A robot's wrist carries a leaf sampler, and this is its body: it catches the cutting and holds the cutter's servo. The datum is the wrist horn's centre and face (20 mm disc, four M3 on a 14 mm circle); left and right are as seen from the front. The blade servo's axis is 44.5 mm to the right, its ears seat 30.8 mm ahead, and its ear holes, 49.5 x 10 mm apart, centre 54.6 mm right. Its case, 40.4 x 20 mm, reaches 26.7 mm back from the ears. A fixed knife lies on a face 52 mm ahead, cutting edge 10.5 mm below the axis, with M3 screws 36.5 mm left and 19.5 mm right, 14 mm below. Stalks to 8 mm must stay between 26.5 mm left and 7.5 mm right. The cut presses down with 106 N, the servo stalls at 4.4 N m, and the cutting weighs up to 0.2 kg. Sap drains through a nipple with an 8 mm spigot. The robot's camera turns past the body's right rear corner. Five a year.

Basin, servo bay and knife seat in one body would take several metal parts, so at five a year I print it in PETG, which stands water and sap. It prints on the face that meets the horn.

The basin has 8 mm side walls and is open above and in front, so leaves can hang out. A ramp leads up to the sill. Two cheeks, 4.5 mm high and 34 mm apart, keep the stalk in the cutter's range. Under the knife the sill is 10 mm deep and 7.5 mm high. Taken as a simple beam over 48 mm, 106 N bends it with 1.27 N m, or 14 MPa if solid; with the print's infill it is to be tested.

Beside the basin, a bay 41.2 mm wide takes the servo. Its stall torque is 4.4 / 0.0495 = 89 N at each end's ears. The cut also pushes the servo up with 106 N, of which the ears by the basin, 14.65 mm from its axis, take 106 x 34.85 / 49.5 = 75 N. They carry 164 N in all, so the ears' screws go into metal inserts, as do the knife's.

The wall at the horn is 3 mm. A pad under the basin's left corner holds the nipple, slanted 30° from straight down.

CAD program (build123d, mm):

```python
"""Hopper. The cutting lies in here, held by its stalk on the lip; the hose draws off water, sap and crumbs. The blade's servo lies beside it.
The origin is on that servo's axis, in the plane of the wrist horn's face: x to the right as seen from the front, y up, z ahead.
The horn's centre is at x = -44.5."""

import math
from build123d import *

M3_CLEAR = 3.4
INSERT_M3 = 4
SERVO_L = 40.4
SERVO_AXIS = 10.1
EAR_PITCH = 49.5
EAR_ACROSS = 10
HORN_TOP = 16.9
HORN_PCD = 14
HORN_CENTRE = 8
SERVO_MID = SERVO_AXIS - SERVO_L / 2
EAR_HOLES = [(SERVO_MID + i * EAR_PITCH / 2, j * EAR_ACROSS / 2) for i in (-1, 1) for j in (-1, 1)]
CRADLE_GAP = 41.2
SAMPLER_LEFT, HOPPER_RIGHT, SAMPLER_RIGHT, SAMPLER_LOW, SAMPLER_TOP = -85, -21, 40, -18, 13
SAMPLER_BACK, SAMPLER_FLOOR, HOPPER_WALL, HOPPER_DEEP, SHELF_DEEP, SILL_TOP, ROLL_AXIS = 3, 4, 8, 47, 38, -10.5, -44.5
BLADE_SERVO_Z = 30.8  # seat of the blade servo's ears
LEVER_Z = BLADE_SERVO_Z + HORN_TOP
LEVER_T = 5
BLADE_T = 0.7
LIP_Z = LEVER_Z + LEVER_T - BLADE_T  # the counter blade lies on it, face to face with the blade
MOUTH_FROM = -71
MOUTH_TO = -37
CHEEK_H = 4.5
SILL_DEEP = 5
LEDGER_SCREWS = [(x, SAMPLER_LOW + 4) for x in (SAMPLER_LEFT + HOPPER_WALL / 2, HOPPER_RIGHT - HOPPER_WALL / 2)]
OUTLET, OUTLET_ANGLE, OUTLET_PAD = (-79, -21.5, 29), 30, 14
NIPPLE_D = 8
X = Vector(1, 0, 0)
Z = Vector(0, 0, 1)


def bolt_circle(d, angles, x=0, y=0):
    return [(x + d / 2 * math.cos(math.radians(a)), y + d / 2 * math.sin(math.radians(a))) for a in angles]


def horn_holes(x=0, y=0):
    """The four holes of a servo horn."""
    return bolt_circle(HORN_PCD, range(45, 360, 90), x, y)


OUTLET_WAY = Vector(0, -1, 0).rotate(Axis.Z, -OUTLET_ANGLE)
BLADE_EARS = [(-x, y) for x, y in EAR_HOLES]

height, floor = SAMPLER_TOP - SAMPLER_LOW, SAMPLER_LOW + SAMPLER_FLOOR
left, right, sill = SAMPLER_LEFT + HOPPER_WALL, HOPPER_RIGHT - HOPPER_WALL, HOPPER_DEEP - SILL_DEEP
with BuildPart() as hopper:
    with Locations((SAMPLER_LEFT, SAMPLER_LOW)):
        Box(SAMPLER_RIGHT - SAMPLER_LEFT, height, SHELF_DEEP, align=Align.MIN)
        Box(HOPPER_RIGHT - SAMPLER_LEFT, height, HOPPER_DEEP, align=Align.MIN)
        Box(HOPPER_RIGHT - SAMPLER_LEFT, SILL_TOP - SAMPLER_LOW, LIP_Z, align=Align.MIN)
    chamfer(hopper.edges().filter_by(Axis.Y).group_by(Axis.X)[-1].sort_by(Axis.Z)[0], 6)  # the camera turns past this corner
    with BuildSketch():  # pad for the hose nipple
        along = OUTLET_WAY.cross(Z) * (OUTLET_PAD / 2)
        centre = Vector(*OUTLET[:2])
        Polygon(centre + along, centre - along, (OUTLET[0] + OUTLET_PAD, SAMPLER_LOW), (OUTLET[0], floor), align=None)
    extrude(amount=SHELF_DEEP)
    with BuildSketch(Plane.YZ.offset(left)):  # the hopper, with a ramp up to its sill
        Polygon((floor, SAMPLER_BACK), (SAMPLER_TOP, SAMPLER_BACK), (SAMPLER_TOP, HOPPER_DEEP), (SILL_TOP, HOPPER_DEEP),
                (SILL_TOP, sill), (floor, sill - 6), align=None)
    extrude(amount=right - left, mode=Mode.SUBTRACT)
    for start, end in ((left, MOUTH_FROM), (MOUTH_TO, right)):  # cheeks, which keep a stalk in the cutter's range
        with BuildSketch(Plane.YZ.offset(start)):
            Polygon((floor, sill - 9), (SILL_TOP + CHEEK_H, sill), (SILL_TOP + CHEEK_H, HOPPER_DEEP), (floor, HOPPER_DEEP), align=None)
        extrude(amount=end - start, dir=X)
    with Locations((-SERVO_MID, floor, SAMPLER_BACK)):
        Box(CRADLE_GAP, height, SHELF_DEEP, align=(Align.CENTER, Align.MIN, Align.MIN), mode=Mode.SUBTRACT)
    with Locations((HOPPER_RIGHT, floor, BLADE_SERVO_Z)):  # seats of the ears
        Box(SAMPLER_RIGHT - HOPPER_RIGHT - 2, height, SHELF_DEEP, align=Align.MIN, mode=Mode.SUBTRACT)
    with BuildSketch(Plane.XZ.offset(4)):  # way for the servo's lead
        with Locations((HOPPER_RIGHT + 2, SAMPLER_BACK)):
            Polygon((0, 0), (10, 0), (10, 17), (0, 7), align=None)
    extrude(amount=-height, mode=Mode.SUBTRACT)
    with Locations([(x, y, BLADE_SERVO_Z) for x, y in BLADE_EARS], [(x, y, LIP_Z) for x, y in LEDGER_SCREWS]):
        Hole(INSERT_M3 / 2, 9)
    with Locations((ROLL_AXIS, 0)):
        Hole(HORN_CENTRE / 2 - 0.5, SAMPLER_BACK)
        with Locations(horn_holes()):
            Hole(M3_CLEAR / 2, SAMPLER_BACK)
    with Locations(Plane(OUTLET, Z, OUTLET_WAY)):
        Hole(NIPPLE_D / 2 + 0.1, OUTLET_PAD)

result = hopper.part
```
